Three propulsion units of an underwater vehicle keep their motors dry in a tube, so we need 18 tubes a year. Outside is sea water at up to 15 bar, inside is air.

The shoulders of the two end caps stand 182 mm apart and bear on the tube's ends. Measured from its shoulder, each cap's plug is 20 mm long. The first 7 mm are 57.2 mm in diameter, with three M3 threads 120 degrees apart at 4.5 mm. The rest is 55.94 mm and carries two O-rings of 2.5 mm cord, in grooves of 52 mm root diameter with their middles at 10.65 and 15.95 mm. The motor's mount is 45 mm across. On one unit two clamps of 60 mm bore grip the tube from outside; the other two units are held by their caps.

After months in salt water the caps must still come out with hand tools, and the O-rings must survive being put in.

Collapse and sealing set this tube. I take drawn 6061 tube of 60 x 2.5 mm. Its collapse pressure, 155,000 x (2.5/60)³ = 11 MPa, is far above 15 bar; the wall is needed for the bores at the ends.

Each end is bored to 56 mm for 21 mm, which squeezes the cord from 2.5 to 2.0 mm, or 20 %. A free O-ring measures 57 mm outside, so the first 7 mm are opened to 57.4 mm. The ring passes the three 3.4 mm screw holes untouched, then meets a cone of about 20 degrees. That leaves 1.3 mm of wall at the mouth.

The caps press on the ends with 1.5 x π/4 x 60² = 4.2 kN. On the 0.7 mm land between the chamfers that is about 37 MPa, which is safe.

Two notches in each end, 10 mm wide and 2 mm deep, take a blade that twists a stuck cap out.

The notches alone don't keep the caps free: bare 6061 pits in salt water, which jams the caps and opens leaks under the O-rings. So I have the tube hard anodised all over, 25 µm thick, and sealed. The coat closes a bore by about 0.025 mm, nearly half of the plug's 0.06 mm play, so the bores' sizes hold after anodising. The plugs and their O-rings go in greased.

The model, in FreeCAD:

```python
"""Thruster tube, hard anodised all over, 0.025 mm thick, and sealed; the bores' sizes hold after anodising."""

import FreeCAD as App
import Part
from FreeCAD import Vector

CLEAR = {2.5: 2.9, 3: 3.4, 4: 4.5, 5: 5.5, 6: 6.6, 8: 9}  # ISO 273 clearance holes
LEAD_IN = 0.5
HULL_WALL, WALL, SEAT_CUT = 3, 2.5, 1  # the wall of hull and pod, and of the smaller tubes; their ends are bored this much larger
SPIGOT_L, SPIGOT_LAND = 20, 9  # the plain land takes the radial M3 screws
RELIEF = 1.4
RELIEF_L = 7
PRY_NOTCH = (10, 2)  # two in each screwed end of a tube take a blade that twists the cap out: width, depth
CAP_SCREW_AT = 4.5
STERN_D = 60
THRUSTER_L = 182
HULL_D = 100


def round_about(radius, z, count=3, start=0):
    """Places round a cylinder; their z looks outward."""
    outward = App.Placement(Vector(radius, 0, z), App.Rotation(Vector(0, 1, 0), 90))
    return [App.Placement(Vector(0, 0, 0), App.Rotation(Vector(0, 0, 1), start + 360 * k / count)) * outward for k in range(count)]


def wall(d):
    return HULL_WALL if d == HULL_D else WALL


def seat(d):
    """The bored end of a tube of diameter d."""
    return d - 2 * wall(d) + SEAT_CUT


def radial_holes(d, radius, z):
    """Three on a thruster; four on a tube of the hull's diameter."""
    return round_about(radius, z, 4, 45) if d == HULL_D else round_about(radius, z)


def tube_holes(d, length):
    return radial_holes(d, d / 2, CAP_SCREW_AT) + radial_holes(d, d / 2, length - CAP_SCREW_AT)


def half_section(*points):
    """Radius and height of a turned piece's corners."""
    corners = [Vector(x, 0, z) for x, z in points]
    return Part.Face(Part.makePolygon(corners + corners[:1]))


d = STERN_D
length = THRUSTER_L
screwed = True

r, bore, seat_r, mouth, deep = d / 2, d / 2 - wall(d), seat(d) / 2, (seat(d) + RELIEF) / 2, SPIGOT_L + 1
end = [(bore, deep + LEAD_IN), (seat_r, deep), (seat_r, SPIGOT_LAND), (mouth, RELIEF_L), (mouth, 0.3), (mouth + 0.3, 0), (r - 0.3, 0), (r, 0.3)]
section = half_section(*end, *[(x, length - z) for x, z in end[::-1]])
tube = section.revolve(Vector(0, 0, 0), Vector(0, 0, 1), 360)
if screwed:
    hole = Part.makeCylinder(CLEAR[3] / 2, wall(d) + 2, Vector(0, 0, -wall(d) - 1))
    cuts = [hole.transformed(place.toMatrix()) for place in tube_holes(d, length)]
    for z in (0, length):
        corner = Vector(-PRY_NOTCH[0] / 2, -d / 2 - 1, z - PRY_NOTCH[1])
        cuts.append(Part.makeBox(PRY_NOTCH[0], d + 2, 2 * PRY_NOTCH[1], corner))
    tube = tube.cut(cuts)

result = tube
Part.show(result)
```
